This is the fixed iron of a four-pole, 50 Hz alternator. All radii are from the shaft's axis.

- Frame: bored 396 over a length of 220, 406.4 outside. At mid-length two opposite 10 mm pins enter from outside and end 20 below its surface.
- Rotor: 257 in diameter, with an air gap of 1.5.
- Winding: 48 slots, each with 84 round wires of 1.25, a 0.25 liner and a 2 mm wedge. Wires go in one by one from the bore.
- Flux: 0.022 Wb a pole.
- Torque: 392 N·m, and several times that for an instant in a short circuit.
- Cooling air must pass between core and frame.

Quantity: 400 a year.

Alternating flux would heat solid iron, so the core is a stack of 0.5 mm M400-50A, 440 sheets long. That makes 176,000 sheets a year, which pays for punching tools. The stack is welded along its back and ground outside to 396.09, for a press fit.

The bore is 260. Slots are 9.5 wide from radius 132 to a round bottom at 159. Behind wedge and liner about 214 mm² is left for 103 mm² of copper, a fill of 48%. The mouths are 3 wide, so the wires drop in and the wedge stays.

Outside, the core touches the frame on eight lands 36 wide. Between them it is cut back to radius 189, which gives air ducts 9 deep. The yoke is then 30 thick and carries half a pole's flux: 0.011/(0.030 x 0.22) = 1.7 T, about the most this steel should see.

Two blind holes in opposite lands take the pins against short-circuit torque.

The model, in CadQuery:

```python
"""Stator core."""

import cadquery as cq

STATOR_TIGHT = 0.09
FRAME_D = 406.4
CORE_L = 220
STATOR_D = 396
STATOR_BORE = 260
STATOR_PIN = (10, 20)
DUCTS, DUCT_R, LAND_W = 8, 189, 36  # air passes between core and frame
SLOTS, SLOT_W, SLOT_R = 48, 9.5, (132, 159)


def slot_shape(width, radii):
    """A slot along x with a round bottom at the outer radius."""
    side = radii[1] - width / 2
    mouth = STATOR_BORE / 2
    return (
        cq.Workplane("XY")
        .moveTo(side, width / 2)
        .lineTo(radii[0], width / 2)
        .lineTo(radii[0], 1.5)
        .lineTo(mouth - 3, 1.5)
        .lineTo(mouth - 3, -1.5)
        .lineTo(radii[0], -1.5)
        .lineTo(radii[0], -width / 2)
        .lineTo(side, -width / 2)
        .threePointArc((radii[1], 0), (side, width / 2))
        .close()
        .extrude(CORE_L)
    )


def stator_stack():
    lands = (
        cq.Workplane("XY")
        .polarArray(DUCT_R, 0, 360, DUCTS)
        .rect(LAND_W, LAND_W)
        .extrude(CORE_L)
    )
    envelope = cq.Workplane("XY").circle((STATOR_D + STATOR_TIGHT) / 2).extrude(CORE_L)
    slot = slot_shape(SLOT_W, SLOT_R).val()
    slots = (
        cq.Workplane("XY")
        .polarArray(0, 0, 360, SLOTS)
        .eachpoint(lambda loc: slot.moved(loc))
    )
    return (
        cq.Workplane("XY")
        .circle(DUCT_R)
        .circle(STATOR_BORE / 2)
        .extrude(CORE_L)
        .union(lands)
        .intersect(envelope)
        .cut(slots)
    )


PIN_FLOOR = FRAME_D / 2 - STATOR_PIN[1]

d, length = STATOR_PIN
result = stator_stack()
for side in (-1, 1):
    pin_hole = (
        cq.Workplane("XZ", origin=(side * PIN_FLOOR, 0, CORE_L / 2))
        .polyline([(-side * 0.3 * d, 0), (0, d / 2), (side * length, d / 2), (side * length, 0)])
        .close()
        .revolve(360, (0, 0), (1, 0))
    )
    result = result.cut(pin_hole)
```
